This part slides on a bench mixer's column and carries motor and probe; 3,000 a year. Datum: motor axis and, for depths, its mounting face. The motor has a 14 mm spigot, four M4 threads on 8 × 37 mm and a 12 mm coupling below. The probe's 15.93 mm shank enters 20 mm from below, coaxially, and stops at 24 mm; an M5 × 16 hand screw locks it from the right at 37 mm. The 25.4 mm column stands 115 mm behind; an M8 × 16 lever stud presses on it from the right at 19 mm with 1,900 N. A cover of 90.2 mm bore takes three radial M4 screws at 7 mm, in front and 120 degrees either side. An air duct takes M4 screws 37.5 mm left and right, an earth tag one 37.5 mm behind. Load: 60 N on the motor axis plus 14 N of weight.

Socket, motor seat and column bore must keep their places to each other, so one piece holds all three. At this volume a die casting in A380 beats milling away a block; only the holes and the seats of motor and earth tag are machined. Walls are about 3 mm and drafted, and the arm is hollow from below.

The arm is 16 × 12 mm. Where it meets the collar, 95 mm from the load, it sees 74 × 95 / 180 = 39 MPa, about a quarter of the alloy's yield strength.

The collar is 38 mm long and bored 25.6 mm, so it slides with 0.2 mm of play. Its side boss gives the M8 stud nearly 14 mm of thread.

The socket is bored 16 mm, 20 mm deep, and steps to 14 mm. That step stops the probe, centres the motor's spigot above and clears the coupling by 1 mm. The socket's wall alone would give the M5 screw 4.5 mm of thread; a rib makes it 7.5 mm.

The part in CadQuery (millimetres):

```python
"""Bracket.

The origin lies on the motor axis, level with the arm's underside: 14 mm below the motor's mounting face.
Z points up, y back to the column and x to the right.
"""

import math

import cadquery as cq

REACH = 115
WALL, DRAFT, CORE_DRAFT, STOCK, CAST_R = 3, 1.5, 3, 0.4, 1
COLLAR_D, COLLAR_BORE, COLLAR_LOW, COLLAR_TOP = 35.5, 25.6, -23, 15
ARM_W, ARM_H, ARM_FLARE, ARM_HOLE, ARM_HOLE_Y = 16, 12, 8, 2.5, 75
BOSS_D, BOSS_END, BOSS_Z, BOSS_CORE = 16, 26.5, -5, 12.5
LEVER_THREAD = 8
LEVER_PITCH = 1.25
CARRIER_D, CARRIER_H, PAD_Z, PAD = 89.6, 13, 14, (18, 48)
BOND_Y, BOND_D = 37.5, 9  # earth boss
LUG_W, LUG_L = 7.5, 11
SOCKET_D, SOCKET_LOW = 25, -30
SOCKET_BORE, SOCKET_DEPTH, SPIGOT_D = 16, 20, 14
RIB_W, RIB_END, RIB_R = 8, 15.5, 0.8
WING_THREAD = 5
WING_Z = -23
SCREW, SCREW_CLEAR, SCREW_DEPTH = 4, 4.5, 8
COVER_SCREWS = (-90, 30, 150)
COVER_SCREW_Z = 7
GUIDE_SCREWS = (0, 180)
GUIDE_SCREW_R = 37.5
MOTOR_PITCH = (8, 37)
EDGE = 0.5  # usual chamfer
SEAT_Z = SOCKET_LOW + SOCKET_DEPTH


def lean(height, angle):
    return height * math.tan(math.radians(angle))


def rounded(length, width, radius):
    return cq.Sketch().rect(length, width).vertices().fillet(radius)


def bracket_casting():
    """Carrier, socket, arm and collar as they leave the die."""
    rim, web = CARRIER_D / 2, CARRIER_H - WALL

    # it flares into the collar
    arm_r = COLLAR_D / 2 - 0.1
    arm_low = -(REACH - rim + WALL / 2)
    flare_x = ARM_W / 2 + ARM_FLARE
    flare_y = -math.sqrt((arm_r + ARM_FLARE) ** 2 - flare_x**2)
    touch = arm_r / (arm_r + ARM_FLARE)
    arm = (
        cq.Workplane("XY", origin=(0, REACH, 0))
        .moveTo(-ARM_W / 2, arm_low)
        .lineTo(ARM_W / 2, arm_low)
        .lineTo(ARM_W / 2, flare_y)
        .tangentArcPoint((flare_x * touch, flare_y * touch), relative=False)
        .threePointArc((0, arm_r), (-flare_x * touch, flare_y * touch))
        .tangentArcPoint((-ARM_W / 2, flare_y), relative=False)
        .close()
        .extrude(ARM_H, taper=DRAFT)
        .faces(">Z")
        .edges()
        .fillet(CAST_R)
    )

    # boss for the lever
    boss = (
        cq.Workplane("YZ", origin=(0, REACH, BOSS_Z))
        .circle(BOSS_D / 2 + lean(BOSS_END, CORE_DRAFT))
        .extrude(BOSS_END, taper=CORE_DRAFT)
    )
    collar = (
        cq.Workplane("XZ", origin=(0, REACH, 0))
        .polyline([
            (0, COLLAR_LOW),
            (COLLAR_D / 2 - lean(-COLLAR_LOW, 1), COLLAR_LOW),
            (COLLAR_D / 2, 0),
            (COLLAR_D / 2 - lean(COLLAR_TOP, DRAFT), COLLAR_TOP),
            (0, COLLAR_TOP),
        ])
        .close()
        .revolve(360, (0, 0, 0), (0, 1, 0))
        .union(boss)
    )
    collar = collar.edges("%BSPLINE").fillet(CAST_R)
    collar = collar.edges("%CIRCLE").edges("<Z or >Z").fillet(2 * CAST_R)
    collar = collar.edges(">X").fillet(CAST_R)

    # the arm's hollow
    hollow = (
        cq.Workplane("XY", origin=(0, (rim + REACH - COLLAR_D / 2) / 2, 0))
        .placeSketch(rounded(ARM_W - 2 * WALL, REACH - COLLAR_D / 2 - rim - 1, 2.5))
        .extrude(ARM_H - WALL, taper=CORE_DRAFT)
        .faces(">Z")
        .edges()
        .fillet(CAST_R)
    )
    casting = arm.union(collar).cut(hollow)

    # carrier dish and socket
    dish = (
        cq.Workplane("XZ")
        .polyline([
            (0, SOCKET_LOW),
            (SOCKET_D / 2, SOCKET_LOW),
            (SOCKET_D / 2 + lean(web - SOCKET_LOW, 1), web),
            (rim - WALL - lean(web, CORE_DRAFT), web),
            (rim - WALL, 0),
            (rim, 0),
            (rim - lean(CARRIER_H, DRAFT), CARRIER_H),
            (0, CARRIER_H),
        ])
        .close()
        .revolve(360, (0, 0, 0), (0, 1, 0))
        .edges("%CIRCLE")
        .edges("<Z or >Z")
        .fillet(CAST_R)
    )
    casting = casting.union(dish)

    # rib for the wing screw
    rib = (
        cq.Workplane("XY", origin=((RIB_END - 0.2) / 2, 0, SOCKET_LOW + 2))
        .placeSketch(rounded(RIB_END - 0.2, RIB_W, CAST_R))
        .extrude(web - SOCKET_LOW, taper=-1)
    )
    rib_roots = cq.selectors.BoxSelector(
        (SOCKET_D / 2 - 1, -RIB_W, SEAT_Z - 5), (SOCKET_D / 2 + 1, RIB_W, SEAT_Z + 5)
    )
    casting = casting.union(rib).edges(rib_roots).fillet(RIB_R)

    # lugs for the screws of cover and air guide
    lug = (
        cq.Workplane("XY", origin=(rim - 2 - LUG_L / 2, 0, 2))
        .placeSketch(rounded(LUG_L, LUG_W, CAST_R))
        .extrude(web - 1, taper=-CORE_DRAFT)
    )
    for angle in COVER_SCREWS + GUIDE_SCREWS:
        casting = casting.union(lug.rotate((0, 0, 0), (0, 0, 1), angle))
    casting = (
        casting.faces("|Z")
        .filter(lambda f: abs(f.Center().z - web) < 0.1)
        .edges()
        .fillet(CAST_R)
    )

    # motor pad and earth boss
    pad_h = PAD_Z + STOCK - CARRIER_H
    pad = (
        cq.Workplane("XY", origin=(0, 0, CARRIER_H))
        .placeSketch(rounded(*PAD, 2))
        .extrude(pad_h, taper=2 * CORE_DRAFT)
    )
    bond = (
        cq.Workplane("XY", origin=(0, BOND_Y, CARRIER_H))
        .circle(BOND_D / 2)
        .extrude(pad_h, taper=2 * CORE_DRAFT)
    )
    casting = casting.union(pad).union(bond)

    # cored bores
    for place, direction, d, length in [
        ((0, 0, SOCKET_LOW), (0, 0, 1), SOCKET_BORE, SOCKET_DEPTH - STOCK),
        ((0, 0, SEAT_Z - STOCK), (0, 0, 1), SPIGOT_D, PAD_Z - SEAT_Z + 2 * STOCK),
        ((0, REACH, COLLAR_LOW), (0, 0, 1), COLLAR_BORE, COLLAR_TOP - COLLAR_LOW),
        ((BOSS_END, REACH, BOSS_Z), (-1, 0, 0), LEVER_THREAD - LEVER_PITCH, BOSS_CORE),
    ]:
        r = d / 2 - STOCK
        casting = casting.cut(
            cq.Solid.makeCone(
                r, r - lean(length, DRAFT), length, cq.Vector(*place), cq.Vector(*direction)
            )
        )
    return casting


bracket = (
    bracket_casting()
    .cut(cq.Workplane("XY", origin=(0, 0, PAD_Z)).circle(CARRIER_D / 2).extrude(STOCK))
    .faces(">Z")
    .workplane(origin=(0, 0, COLLAR_TOP))
    .pushPoints([(0, 0)])
    .hole(SPIGOT_D)
    .rarray(*MOTOR_PITCH, 2, 2)
    .hole(SCREW_CLEAR)
    .polarArray(GUIDE_SCREW_R, 0, 360, len(GUIDE_SCREWS))
    .hole(SCREW)
    .pushPoints([(0, BOND_Y)])
    .hole(SCREW)
    .pushPoints([(0, ARM_HOLE_Y)])
    .hole(ARM_HOLE)
    .pushPoints([(0, REACH)])
    .hole(COLLAR_BORE)
    .faces("<Z")
    .workplane(origin=(0, 0, SOCKET_LOW))
    .cskHole(SOCKET_BORE, SOCKET_BORE + 2 * EDGE, 90, SOCKET_DEPTH)
)

lever_hole = (
    cq.Workplane("YZ", origin=(0, REACH, BOSS_Z)).circle(LEVER_THREAD / 2).extrude(BOSS_END)
)
wing_hole = cq.Workplane("YZ", origin=(0, 0, WING_Z)).circle(WING_THREAD / 2).extrude(RIB_END)
bracket = bracket.cut(lever_hole).cut(wing_hole)

cover_hole = (
    cq.Workplane("YZ", origin=(CARRIER_D / 2 - SCREW_DEPTH, 0, COVER_SCREW_Z))
    .circle(SCREW / 2)
    .extrude(SCREW_DEPTH)
)
for angle in COVER_SCREWS:
    bracket = bracket.cut(cover_hole.rotate((0, 0, 0), (0, 0, 1), angle))

result = bracket
```
